One long side of a transformer case is closed by a removable panel, which must let cooling air through and keep fingers off parts at 310 V. The case is 290 mm long; measure from its middle and its underside. The panel lies on the flanges of the two end walls, which have M3 nuts 127 mm either side of the middle, at heights of 26 and 118 mm. Above it, the lid's 1 mm thick lip ends at a height of 196 mm, and the two should lie flush. The transformer stands between 3 mm on one side of the middle and 115 mm on the other, from 23 to 114 mm high. An 80 mm fan moves the air, and its open ring is 3,700 mm2. We make 300 cases a year.

The panel is a flat sheet of DC01 steel, laser-cut and powder-coated. It is 1 mm thick, like the lip above it, so the two lie flush. It measures 290 x 195.5 mm, which leaves a 0.5 mm seam under the lip.

It needs no bends, because the end walls' flanges already support it at both ends. Four 3.4 mm holes match the nuts.

The vents sit in front of the transformer and above it, where the warm air rises. There are three columns of fifteen slots, each 31 x 4 mm. One slot opens 121 mm2, so all 45 give about 5,400 mm2, more than the fan's own ring, and the panel doesn't choke it. At 4 mm wide, they keep a finger out. The slots are 11 mm apart in height, so 7 mm of steel remains between them.

CAD program (CadQuery, mm):

```python
"""Box side."""

import cadquery as cq

CLEAR = {3: 3.4}  # ISO 273, medium

# Outer sizes, heights of the cover screws, and the columns and rows of the vents.
length, height = 290, 236
levels = (26, 118, 210)
vent_xs = (16, 57, 98)
vent_rows = 18

COVER_T = 1
COVER_LIP = 40
SEAM = 0.5
CASE_SCREW_IN = 18
VENT_L, VENT_W, VENT_PITCH, VENT_Z = 31, 4, 11, 32

end = length / 2
top = height - COVER_LIP - SEAM

# Vents and screw holes, alike on both sides.
vents = [(x, VENT_Z + row * VENT_PITCH) for x in vent_xs for row in range(vent_rows)]
screws = [(x, z) for x in (CASE_SCREW_IN - end, end - CASE_SCREW_IN) for z in levels]

sheet = (
    cq.Workplane("XY")
    .box(length, COVER_T, top, centered=(True, False, False))
    .copyWorkplane(cq.Workplane("XZ"))
    .pushPoints([(x, z) for x, z in vents if z < top - VENT_W])
    .slot2D(VENT_L, VENT_W)
    .cutBlind(-COVER_T)
    .copyWorkplane(cq.Workplane("XZ"))
    .pushPoints([(x, z) for x, z in screws if z < top - VENT_W])
    .circle(CLEAR[3] / 2)
    .cutBlind(-COVER_T)
)

result = sheet
```
